A battery pack sits partly sunk through the floor of a closed side pod on an outdoor carrier. This part is the recess below that floor, less its two ends.

- Pack: 207 wide, 320 long, 130 mm high, 12.5 kg, lifted in and out from above.
- It rests on two foam pads that are 4 mm thick under load, each 40 mm wide, 100 mm either side of the middle.
- The pack's top may stand at most 55 mm above the underside of the pod floor, where this part joins.
- Each side wall needs room for a 2 mm foam liner and 1 mm of air beside the pack.
- Two steel end plates, 326 mm apart between their inner faces, close the ends and carry the part.
- Shocks of three times the pack's weight.
- Hosing and stones from below.
- 400 a year, in a shop without press tools.

With the ends closed by other plates, a trough is enough: one laser-cut blank with two folds, and no corners of its own to weld or leak. Drawing a box would need a press tool.

Inside it is 213 mm wide, the pack plus 3 mm a side. It is 326 mm long, to meet both end plates. The depth is 83 mm outside and 81.5 inside. With 4 mm of pad, the pack's top then stands 52.5 mm above the joint.

The sheet is DC01, 1.5 mm thick, which folds to a 2 mm inside radius and welds easily. At three times its weight the pack puts 184 N on each pad. Spread over half the floor's length, that is 184 x 213/8 = 4.9 Nm on 61 mm3, or 80 MPa. The part is powder coated after welding.

The part in build123d (millimetres):

```python
"""Battery well. Z runs up from the underside of its own floor, so the underside of the pod floor is at Z = 83.
TUB_Z and WELL_Z are the heights of these two faces above the ground."""

from math import atan2, cos, degrees, radians, sin
from build123d import *

TUB_Z = 602
WELL_P = (30, 246)
WELL_V = 163
WELL_Z = 519
WELL_T = 1.5


def sind(angle):
    return sin(radians(angle))


def cosd(angle):
    return cos(radians(angle))


def polar(r, angle):
    return (r * cosd(angle), r * sind(angle))


def outline(corners, plane=Plane.XY):
    """A polygon; a third number rounds that corner."""
    with BuildSketch(plane) as sketch:
        Polygon(*[c[:2] for c in corners], align=None)
        for corner in corners:
            if len(corner) > 2:
                fillet(sketch.vertices().sort_by_distance((*corner[:2], 0))[0], corner[2])
    return sketch.sketch


def strip(path, t, r):
    """The section of sheet bent along path, with its thickness t to the left and the inside radius r."""
    ways = [degrees(atan2(b[1] - a[1], b[0] - a[0])) for a, b in zip(path, path[1:])]
    face, back = [], []
    for (x, y), before, after in zip(path, [ways[0], *ways], [*ways, ways[-1]]):
        turn = (after - before + 180) % 360 - 180
        dx, dy = polar(t / cosd(turn / 2), before + turn / 2 + 90)
        face.append((x, y, r + t * (turn > 0)) if turn else (x, y))
        back.append((x + dx, y + dy, r + t * (turn < 0)) if turn else (x + dx, y + dy))
    return face + back[::-1]


half, depth = (WELL_P[1] - WELL_P[0]) / 2, TUB_Z - WELL_Z
with BuildPart() as well:
    extrude(outline(strip([(-half, depth), (-half, 0), (half, 0), (half, depth)], WELL_T, 2), Plane.XZ), WELL_V, both=True)

result = well.part
```
